The back of a lift cabinet needs a removable enclosure. Take x and y from the lift column's axis, with the back at -x, and heights from the steel deck that it stands on.

On each side a rail on the deck has its outer face at y = ±203.5, with M5 threads at x = -300 and -155, 16 mm up. The neighbouring side panels end at x = -127. A flat lid, 1.5 mm thick, will be welded on top, its upper face at 1,017 mm. The lift's inner guard reaches back to x = -292.

The back carries the air units. A filter regulator goes outside, with M4 screws at (y, height) = (-82, 381) and (-118, 199). A valve, 40 mm deep, goes inside, at (7, 361) and (53, 219). Two 22 mm bulkhead fittings sit at y = -60 and -130, 110 mm up.

It sees dust and the odd knock, but no load. Output is 200 a year.

One strip of 1.5 mm DC01 wraps round three sides, laser-cut with all its holes and then bent. At 200 a year this needs no tooling, and the lid's is the only welded seam.

The sides lie on the deck rails, so the shell is 410 mm wide outside. They stop at x = -128.5, a 1.5 mm gap from the side panels, which hides small errors. The back stands at x = -349. That clears the inner guard by 55 mm.

Each rear corner is taken in two 45° bends, 26 mm in from the back and from the side, with a flat 34 mm wide between them, rather than one square edge.

The sheet starts 1 mm above the deck, so it never stands on its edge, and ends 1,015.5 mm up, under the lid. Four 5.5 mm holes take the M5 screws at the foot. The back has four 4.5 mm holes for the air units and two of 22.5 mm for the fittings.

The model, in build123d:

```python
"""Rear shell. z = 0 lies 150 below the deck, so take 150 off each z for the height above the deck."""

import math
from build123d import *

CLEAR = {3: 3.4, 4: 4.5, 5: 5.5, 6: 6.6, 8: 9, 10: 11, 12: 13.5}
DRILL_POINT = 140  # degrees
CABINET_TOP, DECK_Z = 1167, 150
SHEET, BEND_R = 1.5, 2
HALF_W = 205
REAR_X = -349
CORNER_CUT = 26
SEAM_X = 127
PANEL_GAP = 1.5
SKIRT_Z = DECK_Z + 1
SKIRT_SCREWS = {"rear": [-300, -155], "middle": [-90, 90], "control": [160, 490, 820]}
SKIRT_SCREW_Z = DECK_Z + 16
BUTTON_HOLE = 22.5
AIR_UNITS = {"Filter regulator": (-100, 440, 60, 150, 65), "Air valve": (30, 440, 70, 110, 40)}
AIR_INLET, AIR_SOCKET = (-60, 260), (-130, 260)  # through the rear shell, for the air and the pressure switch
UNIT_LUG = 24


def frame(origin, x_dir=(1, 0, 0), z_dir=(0, 0, 1)):
    return Plane(origin, x_dir=x_dir, z_dir=z_dir).location


class SteppedHole(BasePartObject):
    """A hole down from z = 0 through (diameter, depth) steps; it may end in the drill's point."""

    def __init__(self, *steps, point=False, above=0.0, lead=0.0):
        r, z = steps[0][0] / 2, -lead
        half = [(0, above), (r + lead, above)] + ([(r + lead, 0)] if above and lead else []) + ([(r, z)] if lead else [])
        for k, (d, depth) in enumerate(steps):
            half += ([(d / 2, z)] if k else []) + [(d / 2, -depth)]
            r, z = d / 2, -depth
        half.append((0, z - point * r / math.tan(math.radians(DRILL_POINT / 2))))
        super().__init__(Solid.revolve(Face(Wire.make_polygon([(a, 0, b) for a, b in half])), 360, Axis.Z), mode=Mode.SUBTRACT)


def bent_section(points, t=SHEET, r=BEND_R):
    """The section of a bent sheet that lies to the left of a line through points."""
    points = [Vector(p) for p in points]
    ways = [(b - a).normalized() for a, b in zip(points, points[1:])]
    lefts = [Vector(-w.Y, w.X) for w in ways]
    inner = [p + (m + n) * (t / (1 + m.dot(n))) for p, m, n in zip(points, lefts[:1] + lefts, lefts + lefts[-1:])]
    with BuildSketch() as section:
        Polygon(*points, *inner[::-1], align=None)
        for p, q, before, after in zip(points[1:], inner[1:], ways, ways[1:]):
            for corner, radius in zip((p, q), (r + t, r) if before.cross(after).Z > 0 else (r, r + t)):
                fillet(section.vertices().sort_by_distance(corner)[0], radius)
    return section.sketch


def side_places(points, side=-1, depth=0.0):
    """Places (x, z) on a side of the cabinet, z pointing out of it; side -1 is the one at -y."""
    return [frame((x, side * (HALF_W - depth), z), (-side, 0, 0), (0, side, 0)) for x, z in points]


def skirt_places(section, side):
    return side_places([(x, SKIRT_SCREW_Z) for x in SKIRT_SCREWS[section]], side)


def sheet_holes(d, places):
    with Locations(*places):
        SteppedHole((d, SHEET))


REAR_PLAN = [(-SEAM_X - PANEL_GAP, HALF_W), (REAR_X + CORNER_CUT, HALF_W), (REAR_X, HALF_W - CORNER_CUT),
             (REAR_X, CORNER_CUT - HALF_W), (REAR_X + CORNER_CUT, -HALF_W), (-SEAM_X - PANEL_GAP, -HALF_W)]


def on_rear(y, z):
    return frame((REAR_X, y, z), (0, -1, 0), (-1, 0, 0))


def air_unit_place(name):
    y, z = AIR_UNITS[name][:2]
    return on_rear(y, z) if name == "Filter regulator" else on_rear(y, z) * Pos(0, 0, -SHEET) * Rot(0, 180, 0)


def air_unit_screws(name):
    """On the face of the shell that the unit lies on."""
    return [air_unit_place(name) * Pos(*p) for p in unit_screws(*AIR_UNITS[name][2:4])]


def unit_screws(w, h):
    return [(sx * (w / 2 - 12), sy * (h / 2 + UNIT_LUG - 8)) for sx, sy in ((-1, 1), (1, -1))]


with BuildPart() as part:
    extrude(Plane.XY.offset(SKIRT_Z) * bent_section(REAR_PLAN), amount=CABINET_TOP - SHEET - SKIRT_Z, dir=(0, 0, 1))
    sheet_holes(CLEAR[5], skirt_places("rear", -1) + skirt_places("rear", 1))
    sheet_holes(CLEAR[4], [p for name in AIR_UNITS for p in air_unit_screws(name)])
    sheet_holes(BUTTON_HOLE, [on_rear(*AIR_INLET), on_rear(*AIR_SOCKET)])

result = part.part
```
